This piece carries a micro servo's drive. Datum: middle of its lower edge, x toward the output, z up, mm. It is 22.7 × 12.2 there and ends at z 10.5, between two covers.

From below come a motor (can 8 along x × 10, collar 4.0 × 1.0 on top, axis x −6.19, face at z 9.4) and a potentiometer (axis x 5.25, 9.5 wide, feet at z 9.4, 1.4 spindle upward, two 3.2-wide snap hooks at y ±4.85 with 0.4 barbs). A 1.2 pin at x −0.71, from z 6.7 up into the cover, takes 38 N at z 17.3. A 9.38 gear rests round it at z 10.7, another round the spindle at z 11.85.

Two 1.2 screws pass at (9.95, −4.7) and (−9.95, 4.7); the other corners locate the covers, by 1.0 holes in the upper and 1.05 × 0.9 pegs on the lower. Three 1.1 cores, side by side at +x on z −1.6 in the lower cover's 3.4-wide slot, need gripping. See-through, straight-opening tools, 55 °C, two million yearly.

One clear ABS moulding holds the pin, the spindle and the motor's collar, so one tool sets their spacing. It is a cup, open below, with 1.1 mm walls and deck and half a degree of draft.

The pin is gripped over 3.8 mm, in a boss closed at the bottom. Three crush ribs bite 0.04 mm each, so the boss isn't forced open all round. The spindle runs in a 1.46 mm bore through a raised boss that also carries the upper gear. That boss is cut back on one side, where the 9.38 mm gear passes.

The collar sits in a 3.98 mm hole, and a bulkhead 0.1 mm from the can's flat keeps the motor from turning. The hooks catch on ledges in windows open through the deck, which need no side core. The screw holes are cored from both ends. Two pegs on top locate one cover, two holes below the other. A tongue hangs to 0.9 mm above the cores' bed and squeezes them.

CAD program (FreeCAD, mm):

```python
"""Middle case. Origin: the middle of its open rim, on the lower seam. The levels among the constants count from the servo's base, 5.5 below it."""

import math
import FreeCAD as App
import Part
from FreeCAD import Vector

LENGTH, WIDTH, CORNER = 22.7, 12.2, 0.7  # at the lower seam, where the case is widest
DRAFT = 0.5
WALL = 1.1
LOWER_SEAM = 5.5
UPPER_SEAM = 16.0
SEAM = 0.12  # chamfer that marks each seam
COVE = 0.25  # radius between a room's walls and its floor or ceiling
LEAD_IN, FUNNEL = 0.15, 0.3  # chamfer of a bore, and of a mouth that is entered blind
RUN = 0.06
COLLAR_PRESS = 0.02
BITE, CRUSH_RIB_D, RIB_PLAY = 0.04, 0.25, 0.02  # how far a crush rib bites; a ribbed bore is RIB_PLAY over its shaft
WHEEL_GAP, TIP_GAP = 0.25, 0.15  # round a wheel: to the next wheel, and to a boss or an eased wall
STAGES = [(0.2, 9, 47, 20, 0.8, -1.26, 0.04, 2.4, 9.38),
          (0.25, 10, 38, 20, 0.6, -0.6, 0.06, 3.22, 9.8),
          (0.3, 8, 32, 20, 0.5, -0.5, 0.04, 3.25, 9.84),
          (0.4, 7, 23, 25, 0.3, -0.3, 0.04, 3.76, 9.7)]
CENTRES = [5.5, 6.0, 6.0, 6.0]  # of each stage
PIN_CLOSE, MOTOR_CLOSE = 0.04, 0.02
OUTPUT_X = (LENGTH - WIDTH) / 2
PIN_X = OUTPUT_X - CENTRES[3] + PIN_CLOSE
MOTOR_X = PIN_X - CENTRES[0] + MOTOR_CLOSE
A_FACE = 0.9
A_Z = UPPER_SEAM + 0.2
B_Z = A_Z + A_FACE + WHEEL_GAP
GATE_POCKET_R = 2.7
PIN_D, PIN_LENGTH, PIN_TOP = 1.2, 14, 26.2
SPINDLE_D = 1.4
POST_X, POST_Y, POST_D = 9.95, 4.7, 2.9
SCREW_POSTS = [(POST_X, -POST_Y), (-POST_X, POST_Y)]
PEG_POSTS = [(POST_X, POST_Y), (-POST_X, -POST_Y)]
SCREW_PILOT, SCREW_CLEAR, PEG_HEIGHT, PEG_PLAY = 1.0, 1.25, 0.9, 0.1
PEG_HOLE, PEG_HOLE_DEPTH = 1.15, 8.5  # deep, to core out the post
MOTOR_D = 10
MOTOR_FLATS = 8
MOTOR_LENGTH = 11.0
COLLAR_D = 4.0
MOTOR_Z = UPPER_SEAM - WALL  # its front face bears under the deck
POT_WIDTH = 9.5
HOOK_WIDTH = 3.2
BULKHEAD_DEPTH, BULKHEAD_THICK, RIB, GUIDE_DEPTH, GUIDE_PITCH, FIT = 5.0, 1.2, 0.8, 5.6, 4.8, 0.1
SEAT_D, SPINDLE_BOSS_D, WINDOW_Y = 2.2, 3.5, 3.8
GATE_GROOVE_WIDTH, GATE_GROOVE_DEPTH = 0.9, 0.3
DECK_BOSS_X, DECK_BOSS_D = PIN_X + 0.2, 3.0  # round the gear pin, set off from the motor
BOARD_TOP = MOTOR_Z - MOTOR_LENGTH
CORE_D, PINCH = 1.1, 0.2
LEAD_SLOT = 3 * CORE_D + 0.1
UP, DOWN = Vector(0, 0, 1), Vector(0, 0, -1)


def lean(height):
    """How far a drafted wall leans in over this height."""
    return height * math.tan(math.radians(DRAFT))


def outline_wire(arcs, z, inset=0.0):
    """A closed wire at level z: arcs (x, y, radius, first angle, last angle), counterclockwise round the outline, joined by straight lines."""
    curves = []
    for x, y, radius, first, last in arcs:
        r = radius - inset if last > first else radius + inset
        angles = [math.radians(a) for a in (first, (first + last) / 2, last)]
        curves.append([Vector(x + r * math.cos(a), y + r * math.sin(a), z) for a in angles])
    edges = []
    for i, points in enumerate(curves):
        end = curves[i - 1][2]
        if (points[0] - end).Length > 1e-6:
            edges.append(Part.LineSegment(end, points[0]).toShape())
        edges.append(Part.Arc(*points).toShape())
    return Part.Wire(edges)


def drafted(arcs, height):
    """A prism on the outline at the lower seam, whose sides lean in along its height."""
    return Part.makeLoft([outline_wire(arcs, 0), outline_wire(arcs, height, lean(height))], True, True)


def case_outline():
    """The case's outline at the lower seam."""
    x, y = LENGTH / 2 - CORNER, WIDTH / 2 - CORNER
    return [(x, y, CORNER, 0, 90), (-x, y, CORNER, 90, 180),
            (-x, -y, CORNER, 180, 270), (x, -y, CORNER, 270, 360)]


def room_outline():
    """The room between the walls and the corner posts; its left end lies within the motor's pocket."""
    r, post_r = WALL / 2, POST_D / 2
    x, y = LENGTH / 2 - WALL - r, WIDTH / 2 - WALL - r
    a = math.degrees(math.acos((POST_X - x) / (post_r + r)))
    b = math.degrees(math.asin((POST_Y - y) / (post_r + r)))
    side_y = POST_Y - (post_r + r) * math.sin(math.radians(a))
    side_x = POST_X - (post_r + r) * math.cos(math.radians(b))
    return [(x, side_y, r, 0, a),
            (POST_X, POST_Y, post_r, 180 + a, 180 + b),
            (side_x, y, r, b, 90),
            (-side_x, y, r, 90, 180),
            (-side_x, -y, r, 180, 270),
            (side_x, -y, r, 270, 360 - b),
            (POST_X, -POST_Y, post_r, 180 - b, 180 - a),
            (x, -side_y, r, 360 - a, 360)]


def motor_outline(play=0.0):
    r = MOTOR_D / 2 + play
    x = MOTOR_FLATS / 2 + play - 1
    y = math.sqrt((r - 1) ** 2 - x ** 2)
    a = math.degrees(math.atan2(y, x))
    return [(MOTOR_X + x, y, 1, 0, a),
            (MOTOR_X, 0, r, a, 180 - a),
            (MOTOR_X - x, y, 1, 180 - a, 180),
            (MOTOR_X - x, -y, 1, 180, 180 + a),
            (MOTOR_X, 0, r, 180 + a, 360 - a),
            (MOTOR_X + x, -y, 1, 360 - a, 360)]


def room(height):
    """The room inside the case, open at the lower seam, and coved at its closed end."""
    pocket = drafted(motor_outline(lean(MOTOR_Z - LOWER_SEAM)), height)
    space = drafted(room_outline(), height).fuse(pocket).removeSplitter()
    # the motor's pocket cuts into the walls and two of the posts, and has no cove
    end = [e for e in space.Edges if e.BoundBox.ZMin > height - 0.01 and e.CenterOfMass.x > PIN_X]
    return space.makeFillet(COVE, end)


def countersunk(radius, sink_radius, depth, mouth, direction):
    """A bore from its mouth along the direction, with an 82 degree countersink."""
    sink = (sink_radius - radius) / math.tan(math.radians(41))
    bore = Part.makeCylinder(radius, depth, mouth, direction)
    return bore.fuse(Part.makeCone(sink_radius, radius, sink, mouth, direction))


deck = UPPER_SEAM - LOWER_SEAM
ceiling, pin_foot = deck - WALL, PIN_TOP - PIN_LENGTH - LOWER_SEAM
a_seat, b_seat, inside = A_Z - UPPER_SEAM, B_Z - UPPER_SEAM, WIDTH / 2 - WALL

case = drafted(case_outline(), deck)
case = case.makeChamfer(SEAM, [e for e in case.Edges if e.BoundBox.ZLength < 0.01])
case = case.cut(room(ceiling))

# The bulkhead keeps the motor from turning, and four guides the potentiometer
bulkhead_x = MOTOR_X + MOTOR_FLATS / 2 + FIT + BULKHEAD_THICK / 2
sections = []
for z, inset in [(ceiling - BULKHEAD_DEPTH, lean(BULKHEAD_DEPTH)), (ceiling, 0)]:
    x, y = BULKHEAD_THICK / 2 - inset, (WIDTH - WALL) / 2 - inset
    sections.append(Part.makePolygon([Vector(bulkhead_x + i * x, j * y, z)
                                      for i, j in [(-1, -1), (1, -1), (1, 1), (-1, 1), (-1, -1)]]))
case = case.fuse(Part.makeLoft(sections, True, True)).removeSplitter()
guide_tip_r = RIB / 2 - lean(GUIDE_DEPTH)
for x in (OUTPUT_X - GUIDE_PITCH / 2, OUTPUT_X + GUIDE_PITCH / 2):
    for y in (-(POT_WIDTH + RIB + FIT) / 2, (POT_WIDTH + RIB + FIT) / 2):
        guide = Part.makeCone(guide_tip_r, RIB / 2, GUIDE_DEPTH, Vector(x, y, ceiling - GUIDE_DEPTH))
        tip = Part.makeCone(FIT / 2, guide_tip_r, RIB, Vector(x, y, ceiling - GUIDE_DEPTH - RIB))
        case = case.fuse(guide.fuse(tip))
case = case.removeSplitter()

# Seat of the motor's collar
case = case.cut(countersunk((COLLAR_D - COLLAR_PRESS) / 2, COLLAR_D / 2 + LEAD_IN, WALL, Vector(MOTOR_X, 0, ceiling), UP))

# Boss of the gear pin, on which gear A rests; three crush ribs grip the pin, so that the boss does not split
boss_height = ceiling - pin_foot + 0.6
case = case.fuse(Part.makeCone(DECK_BOSS_D / 2 - lean(boss_height), DECK_BOSS_D / 2, boss_height,
                               Vector(DECK_BOSS_X, 0, ceiling - boss_height)))
case = case.fuse(Part.makeCylinder(SEAT_D / 2, a_seat, Vector(PIN_X, 0, deck))).removeSplitter()
case = case.cut(countersunk((PIN_D + RIB_PLAY) / 2, PIN_D / 2 + LEAD_IN, deck + a_seat - pin_foot,
                            Vector(PIN_X, 0, deck + a_seat), DOWN))
rib_r = (PIN_D + CRUSH_RIB_D) / 2 - BITE
for angle in (0, 120, 240):
    a = math.radians(angle)
    case = case.fuse(Part.makeCylinder(CRUSH_RIB_D / 2, deck - pin_foot,
                                       Vector(PIN_X + rib_r * math.cos(a), rib_r * math.sin(a), pin_foot)))
case = case.removeSplitter()

# Groove in which gear A's gate passes over the deck
groove_foot = Vector(PIN_X, 0, deck - GATE_GROOVE_DEPTH)
groove = Part.makeCylinder(GATE_POCKET_R + GATE_GROOVE_WIDTH / 2, GATE_GROOVE_DEPTH, groove_foot)
groove = groove.cut(Part.makeCylinder(GATE_POCKET_R - GATE_GROOVE_WIDTH / 2, GATE_GROOVE_DEPTH, groove_foot))
case = case.cut(groove)

# Bearing of the potentiometer's spindle, on which gear B rests; it is eased for gear A on the side away from the load
bearing = Part.makeCylinder(SPINDLE_BOSS_D / 2, b_seat, Vector(OUTPUT_X, 0, deck))
wheel_a = Part.makeCylinder(STAGES[0][-1] / 2 + TIP_GAP, b_seat, Vector(PIN_X, 0, deck))
case = case.fuse(bearing.cut(wheel_a)).removeSplitter()
case = case.cut(countersunk((SPINDLE_D + RUN) / 2, SPINDLE_D / 2 + FUNNEL, b_seat + WALL, Vector(OUTPUT_X, 0, ceiling), UP))

# Windows for the potentiometer's hooks, cut through the cove so that the wall ends in a square ledge, and a ramp at the rim
window = [(WINDOW_Y, ceiling - 2 * COVE), (inside - lean(ceiling - 2 * COVE), ceiling - 2 * COVE), (inside - lean(ceiling), ceiling),
          (WIDTH / 2, ceiling), (WIDTH / 2, deck), (WINDOW_Y, deck)]
ramp = [(inside - FUNNEL, 0), (inside + FUNNEL, 0), (inside - FUNNEL, 4 * FUNNEL)]
half_width = HOOK_WIDTH / 2 + 2 * FIT
for profile in (window, ramp):
    for side in (1, -1):
        points = [Vector(OUTPUT_X - half_width, side * y, z) for y, z in profile]
        face = Part.Face(Part.makePolygon(points + points[:1]))
        case = case.cut(face.extrude(Vector(2 * half_width, 0, 0)))

# Corner holes, those for the screws cored from both ends, and the pegs that locate the top cover
for x, y in SCREW_POSTS:
    middle = Vector(x, y, deck / 2)
    for direction in (DOWN, UP):
        case = case.cut(Part.makeCone(SCREW_CLEAR / 2, SCREW_CLEAR / 2 + lean(deck / 2), deck / 2, middle, direction))
for x, y in PEG_POSTS:
    case = case.cut(Part.makeCone(PEG_HOLE / 2, PEG_HOLE / 2 - lean(PEG_HOLE_DEPTH), PEG_HOLE_DEPTH, Vector(x, y, 0)))
    peg = Part.makeCylinder((SCREW_PILOT - PEG_PLAY) / 2, PEG_HEIGHT, Vector(x, y, deck))
    peg = peg.makeChamfer(LEAD_IN, [e for e in peg.Edges if e.CenterOfMass.z > deck + PEG_HEIGHT - 0.01])
    case = case.fuse(peg)

# Tongue that pinches the lead
tongue_width, tongue_height = LEAD_SLOT - 2 * FIT, LOWER_SEAM - BOARD_TOP - CORE_D + PINCH
case = case.fuse(Part.makeBox(WALL - SEAM, tongue_width, tongue_height,
                              Vector(LENGTH / 2 - WALL, -tongue_width / 2, -tongue_height)))

result = case.removeSplitter()
Part.show(result)
```
